Where a robot's cables rise out of its hollow waist, they must be held exactly on the axis of rotation, so that they twist and do not swing. We need the support for their clamp.

Take the waist's axis and the frame's floor as datum. The cable hole in the floor has a radius of 62 mm. Two M6 threads lie in the floor 98 mm to one side of the axis, 40 mm apart and centred on it. The clamp is a bought block, 59 mm wide, 30 mm high and 42 mm deep, with the upright 30 mm bundle through its middle. Two M6 screws, 40 mm apart, enter its back. Its centre should be 23 mm above the floor.

Allow for 100 N from the cables in any direction. 800 a year, in a dusty hall.

The clamp needs an upright face beside the axis, and the threads lie beyond the edge of the hole. One folded angle joins the two. It is laser-cut from 4 mm S355 and bent once, with a 4 mm inside radius.

The upright stands 21 mm from the axis, half the clamp's depth, which puts the bundle on the axis. It is 64 mm wide and 40 mm high, enough to back the whole clamp. Its two holes are 23 mm up and 40 mm apart.

The foot is 89 mm long, because it has to cross 41 mm of open hole before it finds floor. An upward pull of 100 N acts 98 mm from the floor screws. On the section between their holes, 51 × 4 mm, that makes about 72 MPa.

All holes are 6.6 mm. The part is tumbled to take off sharp edges near the cables, then powder-coated.

The model, in CadQuery:

```python
"""Waist bracket.

z = 0 is the frame's floor and y = 0 the upright's face against the clamp; the waist's axis stands at x = 0, y = -21, and the foot runs toward +y.
"""

import cadquery as cq

CLEAR = {3: 3.4, 4: 4.5, 5: 5.5, 6: 6.6, 8: 9, 10: 11, 12: 13.5, 16: 17.5}

CLAMP_SCREWS = 40
BRACKET_T = 4
width, foot, height = 64, 89, 40
screws = [(-20, 77), (20, 77)]
clamp = 23


def bent_section(foot, height, t):
    """Section of a sheet t thick, bent square at radius t."""
    return (
        cq.Workplane("YZ")
        .moveTo(0, height)
        .lineTo(0, 2 * t)
        .tangentArcPoint((2 * t, 0), relative=False)
        .lineTo(foot, 0)
        .lineTo(foot, t)
        .lineTo(2 * t, t)
        .tangentArcPoint((t, 2 * t), relative=False)
        .lineTo(t, height)
        .close()
    )


# The two holes in the upright: (along its width, height)
clamp_holes = [(s * CLAMP_SCREWS / 2, clamp) for s in (-1, 1)]

bracket = bent_section(foot, height, BRACKET_T).extrude(width / 2, both=True)
bracket = bracket.cut(
    cq.Workplane("XY").pushPoints(screws).circle(CLEAR[6] / 2).extrude(BRACKET_T)
)
bracket = bracket.cut(
    cq.Workplane("XZ").pushPoints(clamp_holes).circle(CLEAR[6] / 2).extrude(-BRACKET_T)
)

result = bracket
```
